This part turns a 13.2 kg wheel that selects the beam size in a radiosurgery head. Distances run along the axis from the wheel's middle plane. The wheel has a blind bore of 12.00 mm from 10 to 31.8 mm. A plain bronze bearing, 12.10 mm in bore, sits from 32 to 73 mm. A coupling bored 12.1 mm starts at 73.2; its M5 set screw stands at 79, and the gearbox's own shaft begins at 86. The wheel is already in its pocket when the part goes in, through the bearing. It passes on 4.8 N m at up to 180 degrees a second, in any attitude, with no second bearing beyond the wheel. Fifteen are made a year.

Because it enters through the bearing, the shaft can have no shoulder or head. One ground diameter of 12.04 mm does both jobs: it presses into the wheel's 12.00 bore with 0.04 of interference and runs in the 12.10 bearing with 0.06 of play.

It is 73 mm long, from 12 to 85 mm, so it stops 2 mm short of the bore's bottom and 1 mm short of the gearbox's shaft. Chamfers of 0.5 mm lead it in.

The wheel hangs 32 mm beyond the bearing: 130 N × 32 mm over a section modulus of 170 mm³ is 24 MPa. The torque adds 4,800 / 339 = 14 MPa of shear. 42CrMo4, turned from bar and ground, carries that easily and wears well against bronze.

A milled flat, 11 mm long and 0.8 deep, gives the set screw a seat 6 mm wide and keeps its burr out of the coupling's bore.

The model, in build123d:

```python
"""Wheel shaft. Z = 0 is its end in the wheel, 12 from the wheel's middle plane."""

from functools import cache
from build123d import *

SHAFT_D, SHAFT_ENDS, FLAT = 12, (12, 85), 0.8                       # set screws bear on flats
SHAFT_FLAT, SHAFT_FLAT_LENGTH = SHAFT_D / 2 - FLAT, 11
SHAFT_PRESS = 0.04


def way(frame, *xyz):
    return [round(v, 5) + 0.0 for v in ((frame * Pos(*xyz)).position - frame.position).normalized()]


CUT = Mode.SUBTRACT


def outline(*points):
    """A polygon of corners (x, y) or (x, y, radius)."""
    with BuildSketch(mode=Mode.PRIVATE) as sketch:
        Polygon(*[p[:2] for p in points], align=None)
        for x, y, radius in [p for p in points if len(p) == 3]:
            fillet(sketch.vertices().sort_by_distance((x, y, 0))[0], radius)
    return sketch.sketch


def slab(sketch, z0, z1, at=Location(), mode=Mode.ADD):
    extrude(at * Pos(0, 0, z0) * sketch, amount=z1 - z0, dir=way(at, 0, 0, 1), mode=mode)


def turn(*points, arc=360, start=0, at=Location(), mode=Mode.ADD):
    """Revolves a profile of corners (r, z) about the z axis of at."""
    profile = at * Rot(0, 0, start) * Rot(90, 0, 0) * outline(*points)
    revolve(profile, Axis(at.position, Plane(at).z_dir), arc, mode=mode)


def block(x0, x1, y0, y1, z0, z1, corner=None, at=Location(), mode=Mode.ADD):
    slab(outline(*[(x, y, corner) if corner else (x, y) for x, y in ((x0, y0), (x1, y0), (x1, y1), (x0, y1))]),
         z0, z1, at, mode)


@cache
def make_wheel_shaft():
    length, r = SHAFT_ENDS[1] - SHAFT_ENDS[0], (SHAFT_D + SHAFT_PRESS) / 2
    with BuildPart() as part:
        turn((0, 0), (r - 0.5, 0), (r, 0.5), (r, length - 0.5), (r - 0.5, length), (0, length))
        block(-r, r, SHAFT_FLAT, r + 1, length - SHAFT_FLAT_LENGTH, length, mode=CUT)
    return part.part


result = make_wheel_shaft()
```
